Keep the filler cap of a drone's tank attached while the crew refills it. In flight a loose cap or a flapping strap could reach a propeller.

Heights count from the seat of the filler neck, and distances from its axis. On the neck a level pin, 6 mm thick, sits 62 mm ahead of the axis at a height of 8, in a fork 15 mm wide. The cap is 117 mm across, and its top rim reaches 42.6. At its centre stands an upright stud, 8.4 mm thick at its foot, with a wider head above; the tether turns under that head at about 43 to 45.

The cap takes 3.6 turns and rises 14.4 mm before it is free. Sun, pesticide and gloved hands are normal. One per aircraft, 2,000 a year.

The tether has to stay still while the cap turns, then let it rise and swing aside. I make it a strap with an eye at each end: an 8.8 mm hole that turns freely on the stud, and a 6 mm eye on the pin, 14 mm wide in the 15 mm fork.

It is compression moulded in EPDM, which stands sun and water and bends without a hinge. Oil-based pesticide swells it, so the crew must rinse off splashes and replace a strap that has swollen or cracked. The strap is 14 mm wide and 2 mm thick. A flat strap would need slack that flaps, so I mould the slack in as a bight. It runs over the cap's rim, out to 84 mm ahead of the axis, down, and back to the pin. The rubber returns to that shape when the cap is shut. The bight gives about 30 mm of slack: the cap's rise takes 14.4 mm of it, and the rest lets the cap swing aside. The pin's eye has a 1.8 mm wall.

CAD program (build123d, mm):

```python
"""Tether. A rubber strap from the neck's pin, out in a bight and back over the cap's rim to its stud."""

import math
from build123d import *

SPACER_D = 6
FILLER_H = 40
FILLER_SEAT = 4
X = Vector(1, 0, 0)
Z = Vector(0, 0, 1)
CUT = Mode.SUBTRACT


def slope(angle):
    return math.tan(math.radians(angle))


def inset(points, by, r=0):
    """An anticlockwise outline with each side moved inward; by is one size, or one for each side."""
    count, out = len(points), []
    by = by if isinstance(by, list) else [by] * count
    normals = [Z.cross(Vector(points[(k + 1) % count][:2]) - Vector(points[k][:2])).normalized() for k in range(count)]
    for k, p in enumerate(points):
        m, n = normals[k - 1], normals[k]
        turn = m.cross(n).Z
        out.append((p[0] + (by[k - 1] * n.Y - by[k] * m.Y) / turn, p[1] + (by[k] * m.X - by[k - 1] * n.X) / turn, r))
    return out


def outline(plane, points):
    """A closed sketch through points (u, v) or (u, v, corner radius)."""
    if sum(a[0] * b[1] - a[1] * b[0] for a, b in zip(points, [*points[1:], points[0]])) < 0:
        points = points[::-1]
    corners, edges = [], []
    for k, p in enumerate(points):
        at, r = Vector(p[:2]), p[2] if len(p) > 2 else 0
        back, ahead = ((Vector(points[(k + step) % len(points)][:2]) - at).normalized() for step in (-1, 1))
        half = math.radians(back.get_angle(ahead)) / 2
        reach = r / math.tan(half)
        corners.append((at + back * reach, at + (back + ahead).normalized() * (r / math.sin(half) - r) if r else None, at + ahead * reach))
    for k, (start, middle, end) in enumerate(corners):
        if (start - corners[k - 1][2]).length > 1e-6:
            edges.append(Edge.make_line(corners[k - 1][2], start))
        if middle is not None:
            edges.append(Edge.make_three_point_arc(start, middle, end))
    return Face(Wire(edges)).transform_shape(plane.reverse_transform)


def prism(plane, points, height, draft=0, mode=Mode.ADD, both=False):
    """Extrudes an outline; it narrows by the draft as it leaves the plane."""
    if height < 0:
        plane, points = Plane(plane.origin, plane.x_dir, -plane.z_dir), [(p[0], -p[1], *p[2:]) for p in points]
    extrude(outline(plane, points), abs(height), taper=draft, mode=mode)
    if both:
        prism(plane, points, -abs(height), draft, mode)


def pegs(places, way, d, length, draft=0, mode=Mode.ADD):
    """Round bosses of diameter d at their foot."""
    tip = d / 2 - length * slope(draft)
    planes = [Plane(Vector(at), z_dir=way) for at in places]
    add([Solid.make_cone(d / 2, tip, length, p) if draft else Solid.make_cylinder(d / 2, length, p) for p in planes], mode=mode)


def peg(at, way, d, length, draft=0):
    pegs([at], way, d, length, draft)


def holes(places, way, d, depth, draft=0):
    pegs(places, way, d, depth, draft, CUT)


def hole(at, way, d, depth, draft=0):
    holes([at], way, d, depth, draft)


SEAL_SET = 1.6
TETHER_W, TETHER_T, TETHER_Y, TETHER_PIN_Z = 14, 2, -62, 8
TETHER_BIGHT = (-84, 19)  # it stands out ahead of the cap, which gives it 30 of slack

top, y, (out, knee), t = FILLER_H + SEAL_SET + 5.2 - FILLER_SEAT, TETHER_Y, TETHER_BIGHT, TETHER_T
way = [(8, top + t), (out, top + t), (out, knee), (y, TETHER_PIN_Z - t / 2)]
_, upper, lower, _ = inset(way, t)
with BuildPart() as tether:
    prism(Plane.YZ, [way[0], (*way[1], 12), (*way[2], 12), way[3], (y, TETHER_PIN_Z + 0.6 * t), (*lower[:2], 12 - t), (*upper[:2], 12 - t),
                     (8, top)], TETHER_W / 2, both=True)
    peg((-TETHER_W / 2, y, TETHER_PIN_Z), X, SPACER_D + 3.6, TETHER_W)
    hole((-10, y, TETHER_PIN_Z), X, SPACER_D, 20)
    hole((0, 0, top), Z, 8.8, TETHER_T)

result = tether.part
```
